A desktop drawing robot measures its way by counting wheel turns, so its driven wheels must grip paper and keep their diameter.

- Rolling diameter: 20 mm.
- The acetal wheel inside has a knurled rim 17.4 mm across and 5.2 mm wide. A groove 2 mm wide and 0.8 mm deep runs round its middle.
- The wheel turns in a slot 7.4 mm wide, with 10.7 mm of radius free.
- Load: 0.5 to 1.6 N while drawing, 33 N when a hand leans on the robot, with up to 20 N sideways.
- It must not creep on the rim or come off.
- Paper dust, sticky tables, room temperature.
- 3,000 a year.

TPU grips paper, wears slowly and can be injected straight onto the finished wheel. A stretched-on ring could creep and spoil the distance count. Moulded in place, the tyre takes up the rim's exact shape, and the tool sets the 20 mm diameter true to the wheel.

The tread is a plain cylinder, 1.3 mm thick. A thin layer squashes little, so the rolling radius changes little with load.

TPU doesn't bond well to acetal, so the hold is mechanical. A ring on the inside, 2 mm wide and 0.8 mm high, fills the wheel's groove and stops the tyre from sliding off sideways. The rim's knurl stops it from creeping round.

At 6 mm the tyre is 0.4 mm wider than the rim on each side, and it leaves 0.7 mm to each wall of the slot.

CAD program (CadQuery, mm):

```python
"""Tyre."""

import cadquery as cq

WHEEL_D = 20
TYRE_W = 6
TYRE_T = 1.3
TYRE_KEY = 2, 0.8  # the tyres are moulded onto a knurled seat with a groove: its width and depth

TYRE_SEAT = WHEEL_D / 2 - TYRE_T

tyre_key = (
    cq.Workplane("XY")
    .circle(TYRE_SEAT + 0.5)
    .circle(TYRE_SEAT - TYRE_KEY[1])
    .extrude(TYRE_KEY[0] / 2, both=True)
)

tyre = (
    cq.Workplane("XY")
    .circle(WHEEL_D / 2)
    .circle(TYRE_SEAT)
    .extrude(TYRE_W / 2, both=True)
    .union(tyre_key)
)

result = tyre
```
